We need a stiffener for the outer facet of a grab shell, on its outside, halfway up.

Measure sideways from the seam plane where two shells meet. The facet is 6 mm plate, straight across and curved upward at 1,100 mm outside radius. At your station, 1,860 mm up the skin, a crease lies 475 mm from the seam plane. There your stiffener meets one on the next facet, which will copy your section. A bar covers the skin up to 70 mm from the seam plane; leave room to weld beside it. A separate plate will close your outer end.

Chips push on this strip with about 7 kN, spread from crease to seam, and the outside has to slide through chips. 120 a year, painted, for wet salt air.

Welded to the skin, a hollow section gives the most stiffness for its weight, so I fold a flat-topped channel from 4 mm S355. Inside, it is 276 mm wide at the feet, 104 mm at the crown and 76 mm high. The load's middle lies about 240 mm from the crease, so the moment there is 1.7 kN·m. Together with the skin, the section has a modulus of about 52 cm³, which gives 32 MPa.

The flanks slope so that chips slide over them. The outer end is cut back at 45 degrees for the same reason, starting 89 mm from the seam plane at the middle of the channel. The skin curves away by 8.6 mm from there to the feet, so the feet run on to 80.4 mm and leave 10.4 mm for the weld beside the bar, where it needs 10 mm. A cut starting at 80 mm would leave only 1.4 mm. The closing plate keeps its shape, but I ask its designer to set it to this cut, 9 mm nearer the crease than a start at 80 mm would put it.

At the crease the end is cut to a mitre with its neighbour. Everything is laser-cut in the flat; two bends of 8 mm inside radius on the brake finish it.

CAD program (CadQuery, mm):

```python
"""Left outer middle rib."""

import math
import cadquery as cq


def sin(degrees):
    return math.sin(math.radians(degrees))


def cos(degrees):
    return math.cos(math.radians(degrees))


def tan(degrees):
    return math.tan(math.radians(degrees))


def way(degrees):
    """The unit vector at that angle in a sketch."""
    return cq.Vector(cos(degrees), sin(degrees))


LIMBS = 6
SECTOR = 360 / LIMBS
BOWL_START = cq.Vector(25, 0)
BOWL_SLOPE = 11.5
BOWL_FLAT = 1200
BOWL_R = 1100
CREASE = SECTOR / 4  # a centre facet and two half facets: the six shells shut to a twelve-sided bowl
EDGE_BAR_W = 70
RIB_T, RIB_BEND_R = 4, 8
# middle along the skin from the point; inside sizes; lean of the end cap; gap at the mitre
RIB_AT, RIB_BASE, RIB_TOP, RIB_HEIGHT, RIB_LEAN, RIB_GAP = 1860, 276, 104, 76, 45, 0.1
RIB_END = EDGE_BAR_W + 19  # at the middle of the channel; the feet run on 8.6 nearer the bar, and leave 10 for its weld
FAR = 3000


def on_skin(distance):
    """The point on the curved outside of the skin that far from the bowl's point."""
    centre = BOWL_START + way(BOWL_SLOPE) * BOWL_FLAT + way(BOWL_SLOPE + 90) * BOWL_R
    turn = math.degrees((distance - BOWL_FLAT) / BOWL_R)
    return centre + way(BOWL_SLOPE + turn - 90) * BOWL_R


def upright(point):
    """A sketch vector stood up: its Y becomes Z."""
    return cq.Vector(point.x, 0, point.y)


# The two ends of the chord between the rib's feet, and the chord's heading
low, high = on_skin(RIB_AT - RIB_BASE / 2), on_skin(RIB_AT + RIB_BASE / 2)
heading = math.degrees(math.atan2(high.y - low.y, high.x - low.x))
crown = (low + high) * 0.5 + way(heading - 90) * RIB_HEIGHT
shoulders = [crown + way(heading) * (side * RIB_TOP / 2) for side in (-1, 1)]

foot = upright(on_skin(RIB_AT))
along, out = upright(way(heading)), upright(way(heading - 90))

# The space inside the channel
core = (
    cq.Workplane("XZ")
    .polyline([low, *shoulders, high])
    .close()
    .extrude(-FAR / 2)
    .edges("|Y")
    .filter(lambda edge: (edge.Center() - foot).dot(out) > RIB_HEIGHT / 2)
    .fillet(RIB_BEND_R)
)

# The mitre at the crease
start = RIB_GAP / sin(CREASE)
facet = (
    cq.Workplane("XY")
    .polyline([(start, 0), (FAR, 0), (FAR, (FAR - start) * tan(CREASE))])
    .close()
    .extrude(FAR / 2)
)

# The outside of the cap that closes the rib short of the edge bar
cap_plane = cq.Plane(
    origin=foot + cq.Vector(0, RIB_END, 0),
    xDir=along,
    normal=out * sin(RIB_LEAN) - cq.Vector(0, cos(RIB_LEAN), 0),
)
beyond_cap = cq.Workplane(cap_plane).rect(FAR, FAR).extrude(FAR / 2)

core = core.intersect(facet).cut(beyond_cap)

# The plate lies outside the core, with edges square to the plate
skin = core.faces().filter(
    lambda face: abs(face.normalAt().y) < 1e-4 and face.normalAt().dot(out) > 0.1
)
result = cq.Workplane("XY")
for face in skin.vals():
    plate = cq.Solid.makeSolid(face.thicken(RIB_T).Shells()[0])
    result = result.add(plate)
result = result.combine()
```
